The belt that turns a robot's wrist is slid onto its pulley from below. Afterwards something must close that end, so that the belt can't walk off. It turns with the pulley through 140° and feels only a light side push.

Datum: the pulley's axis and the lower end of its teeth. The belt's back runs at radius 34.7. The pulley has a seat 50 mm in diameter going 2 mm up from there, with three M3 threads in it at radius 19, 120° apart, and a 22 mm bore that carries lines. Those lines run across 4.4 mm below the teeth, and nothing may rub them. The housing leaves radius 38.5. Two wrists per robot make 400 a year.

With lines only 4.4 mm below the teeth, the flange has to be thin and its screws flush. I make the rim 1 mm thick, which leaves 3.4 mm to the lines; for a light side push that is enough.

One millimetre can't hold a countersunk M3 head, which is 1.9 deep. So the middle is thicker: a spigot 2 mm high fills the pulley's seat and gives 3 mm in all. At 49.96 mm it also centres the flange.

The rim is 70 mm across, just past the belt's back and 3.5 mm clear of the housing. The bore matches the pulley's 22 mm, and its upper edge is chamfered. The lines turn into the bore past its lower edge, which if left sharp would chafe any line that sags against it as the wrist turns. So I round that edge to 0.5 mm. The flange is turned from 6061-T6 bar, parted off, and countersunk in a jig.

The model, in CadQuery:

```python
"""Wrist flange, about the pulley's axis; the lower end of the teeth, the brief's datum, lies at z = 10.5."""

import cadquery as cq

CLEARANCE = {2: 2.4, 2.5: 2.9, 3: 3.4, 4: 4.5, 5: 5.5, 6: 6.6}  # ISO 273 medium
SUNK_HEAD = 2.24  # ISO 10642, times the thread
PILOT_PLAY = 0.04  # between a spigot and its bore

TEETH_Z = 10.5
FLANGE_T = 1
WRIST_SEAT, WRIST_SEAT_L = 50, 2
FLANGE_SCREWS = (19, 60, 360, 3)  # radius, start angle, span, count
JOINT_BORE = 22
DISC_R = 35

FLANGE_Z = TEETH_Z - FLANGE_T

# disc, spigot and bore
flange = (
    cq.Workplane("XY", origin=(0, 0, FLANGE_Z))
    .circle(DISC_R)
    .extrude(FLANGE_T)
    .faces(">Z")
    .edges()
    .chamfer(0.3)
    .faces(">Z")
    .workplane(origin=(0, 0, TEETH_Z))
    .circle((WRIST_SEAT - PILOT_PLAY) / 2)
    .extrude(WRIST_SEAT_L)
    .faces(">Z")
    .workplane(origin=(0, 0, TEETH_Z + WRIST_SEAT_L))
    .hole(JOINT_BORE)
    .faces(">Z")
    .edges()
    .chamfer(0.3)
)

# the bore's lower edge, where the lines turn in
flange = flange.faces("<Z").edges(cq.selectors.RadiusNthSelector(0)).fillet(0.5)

# screws, countersunk from below
flange = (
    flange.faces("<Z")
    .workplane(origin=(0, 0, FLANGE_Z))
    .polarArray(*FLANGE_SCREWS)
    .cskHole(CLEARANCE[3], SUNK_HEAD * 3, 90)
)

result = flange
```
